- Two gears in a servo's train each need a shaft with a pinion and a seat for a wheel 0.9 thick. One piece should serve both: 40,000 a year.
- Datum: top face of the lower bushes. The upper faces are at z = 4.6. Bores 1.5 mm, 1.2 deep, brass, greased.
- Gear A: its pinion drives a wheel at z = 0.3 to 3.0. Its own wheel must pass above that one.
- Gear B: its pinion drives A's wheel. Its own wheel meets a motor pinion that spans z = 0 to 1.5.
- Both driven wheels: 36 teeth, module 0.3, 25°, shift −0.15, centres 6.75. Ratio 4:1.
- Worst load, gear A at stall: 0.073 N·m, 50 N at the teeth, about 37 N on a journal.

Gear A wants its wheel at the top and gear B at the bottom, between bushes the same distance apart. One shaft does both if B is turned over, so both ends have the same journal.

Nine teeth give the 4:1 ratio. They are hobbed on the shaft and run full for 3.3 mm, past the 2.7 mm wheel that A drives. A's own wheel then sits 0.4 mm above that one. Turned over, the same teeth reach across A's wheel.

The last 1.1 mm of the teeth is turned down to 2.7 mm. It enters a toothed hole in the carried wheel, which seats on the step and cannot slip round. A taper at the end starts the press.

The journals are 1.48 mm, ground, with 0.02 mm of play and 0.1 mm of end play each way. Hardened 42CrMo4 suits the small teeth: 50 N on 2.7 mm of face makes about 200 MPa at the root.

The part in CadQuery (millimetres):

```python
"""Fast pinion, the way up it has in gear A. z = 0 is the lower end of the teeth, 0.1 above the lower bushes' top face."""

from math import acos, cos, degrees, pi, radians, sin, tan
import cadquery as cq

LEAD_IN = 0.3
MESHES = ((0.3, 8, 28), (0.3, 9, 36), (0.3, 9, 36), (0.4, 10, 38))
SHIFT, TOPPING, PRESSURE_ANGLE = 0.15, 0.05, 25  # pinions are shifted out and topped, wheels shifted in


def polar(radius, angle):
    return radius * cos(radians(angle)), radius * sin(radians(angle))


HOOD_TOP = 17.2
UPPER_BUSH_Z = 21.8
JOURNAL_D, JOURNAL_PLAY, JOURNAL_CHAMFER, END_PLAY = 1.5, 0.02, 0.25, 0.1  # end play is at each end
SHORT_BUSH = 1.2
STUB_TAPER = 0.2
FAST = dict(mesh=1, length=UPPER_BUSH_Z - HOOD_TOP - 2 * END_PLAY, teeth=3.3, stub=2.7, bush=SHORT_BUSH)


def tip_d(module, teeth, shift):
    return module * (teeth + 2 + 2 * shift - 2 * TOPPING)


def root_d(module, teeth, shift):
    return module * (teeth - 2.5 + 2 * shift)


def teeth_sketch(z, module, teeth, shift):
    """Involute teeth, the first on +x."""
    alpha = radians(PRESSURE_ANGLE)
    base, root = module * teeth * cos(alpha) / 2, root_d(module, teeth, shift) / 2
    top = tip_d(module, teeth, shift) / 2
    middle = (base + top) / 2

    def half(radius):
        roll = acos(min(base / radius, 1))
        thickness = pi / 2 + 2 * shift * tan(alpha)
        return degrees(thickness / teeth + tan(alpha) - alpha - tan(roll) + roll)

    pitch = 360 / teeth
    sketch = cq.Workplane("XY", origin=(0, 0, z)).moveTo(*polar(root, half(base) - pitch))
    for k in range(teeth):
        a = k * pitch
        sketch = (
            sketch.lineTo(*polar(root, a - half(base)))
            .lineTo(*polar(base, a - half(base)))
            .threePointArc(polar(middle, a - half(middle)), polar(top, a - half(top)))
            .threePointArc(polar(top, a), polar(top, a + half(top)))
            .threePointArc(polar(middle, a + half(middle)), polar(base, a + half(base)))
            .lineTo(*polar(root, a + half(base)))
        )
    return sketch.close()


def pinion_of(mesh):
    return MESHES[mesh][0], MESHES[mesh][1], SHIFT


def pinion_profile(gear):
    """Radius and height of a pinion's blank, from below: journal, teeth from z = 0, toothed stub, journal."""
    tip, stub, journal = tip_d(*pinion_of(gear["mesh"])) / 2, gear["stub"] / 2, (JOURNAL_D - JOURNAL_PLAY) / 2
    seat, length, reach, bevel = gear["teeth"], gear["length"], gear["bush"] - END_PLAY, JOURNAL_CHAMFER
    return [(journal - bevel, -reach), (journal, bevel - reach), (journal, 0), (tip, 0), (tip, seat), (stub, seat), (stub, length - LEAD_IN),
            (stub - STUB_TAPER, length), (journal, length), (journal, length + reach - bevel), (journal - bevel, length + reach)]


gear = FAST

outside = pinion_profile(gear)
foot, top = outside[0][1], outside[-1][1]
toothed = teeth_sketch(foot, *pinion_of(gear["mesh"])).extrude(top - foot)
pinion = (
    cq.Workplane("XZ")
    .polyline([(0, foot), *outside, (0, top)])
    .close()
    .revolve(360, (0, 0), (0, 1))
    .intersect(toothed)
)

result = pinion
```
